- Clamps a feeder cable to a conductor in a 225 A panel. Three phases and neutral: 12,000 a year.
- Cable: up to 250 kcmil copper or 300 kcmil compact aluminium, about 15 mm over the strands. It arrives in line with the conductor, and the electrician tightens it from the front.
- Datum: the axis of an M8 bolt that stands out of the conductor's front face.
- Conductor: tinned copper, at least 25 mm wide, 4 or 6 mm thick, ending 27 mm past the bolt toward the cable.
- On the bolt go an 18 mm spring washer and a nut.
- Neighbouring phases stand at 45 mm pitch and need 19 mm of air between them.
- The lug must not turn while the cable is tightened.
- An earthed shield lies 72 mm in front of the phase conductors; keep 12.7 mm from it.

With 45 mm pitch and 19 mm of air, 26 mm is the most a lug can be wide. This one is 25 mm. Its side profile is extruded and sawn to that width, so only the bore and the holes are machined.

An 18 mm bore takes the 15 mm cable and leaves 3.5 mm of wall on each side. It is 22 mm deep and blind, so the cable finds a stop. The block is 37 mm high, which gives the M16 clamping screw 37 − 21 = 16 mm of thread above the bore, one diameter.

The tang is 24 mm long and 8 mm thick, enough for the 18 mm washer. At the bolt hole (25 − 8.4) × 8 = 133 mm² remains: 1.7 A/mm² at 225 A.

A toe drops 3 mm over the conductor's end with 0.5 mm of play and stops the lug from turning on its single bolt. It is shallower than the thinnest conductor, so it does not come nearer to what lies behind.

Tin protects the joint between aluminium and copper.

The model, in FreeCAD:

```python
"""Main lug. A set-screw lug for copper or aluminium cable; its tang is a lug M8, and its toe hooks over the bar's end so that it cannot turn."""

import FreeCAD as App
import Part
from FreeCAD import Vector

CORNER_R = 1
CORNER_GAP = 0.5  # between the toe and the bar's end; also the radius inside the toe
M8_HOLE = 8.4
BAR_W = 25
BAR_DOWN = 262
BASE_Z = 235
LUG_TANG_L, LUG_TANG_T = 24, 8
LUG_BARREL_L, LUG_H = 24, 37
LUG_BORE, LUG_BORE_DEPTH, LUG_FLOOR = 18, 22, 3
LUG_SCREW_D = 16
LUG_SCREW_Y = (LUG_TANG_L + LUG_BARREL_L) / 2
LUG_TOE_Y, LUG_TOE_H = BAR_DOWN - BASE_Z + CORNER_GAP, 3

heel, end = LUG_TANG_L / 2, LUG_TANG_L / 2 + LUG_BARREL_L
section = [(-heel, 0), (LUG_TOE_Y, 0), (LUG_TOE_Y, -LUG_TOE_H), (end, -LUG_TOE_H), (end, LUG_H), (heel, LUG_H), (heel, LUG_TANG_T), (-heel, LUG_TANG_T)]
points = [Vector(-BAR_W / 2, y, z) for y, z in section]
lug = Part.Face(Part.makePolygon(points + points[:1])).extrude(Vector(BAR_W, 0, 0))

# The edges across the bar are the section's corners; the one inside the toe has a smaller radius
toe = Vector(0, LUG_TOE_Y, 0)
corners = [e for e in lug.Edges if e.BoundBox.XLength > BAR_W / 2 and e.CenterOfMass.distanceToPoint(toe) > 0.01]
lug = lug.makeFillet(CORNER_R, corners)
lug = lug.makeFillet(CORNER_GAP, [e for e in lug.Edges if e.CenterOfMass.distanceToPoint(toe) < 0.01])

bore = Part.makeCylinder(LUG_BORE / 2, LUG_BORE_DEPTH, Vector(0, end, LUG_FLOOR + LUG_BORE / 2), Vector(0, -1, 0))
screw = Part.makeCylinder(LUG_SCREW_D / 2, LUG_H - LUG_FLOOR - LUG_BORE / 2, Vector(0, LUG_SCREW_Y, LUG_H), Vector(0, 0, -1))
hole = Part.makeCylinder(M8_HOLE / 2, LUG_TANG_T + 2, Vector(0, 0, -1))

result = lug.cut(bore).cut(screw).cut(hole).removeSplitter()
Part.show(result)
```
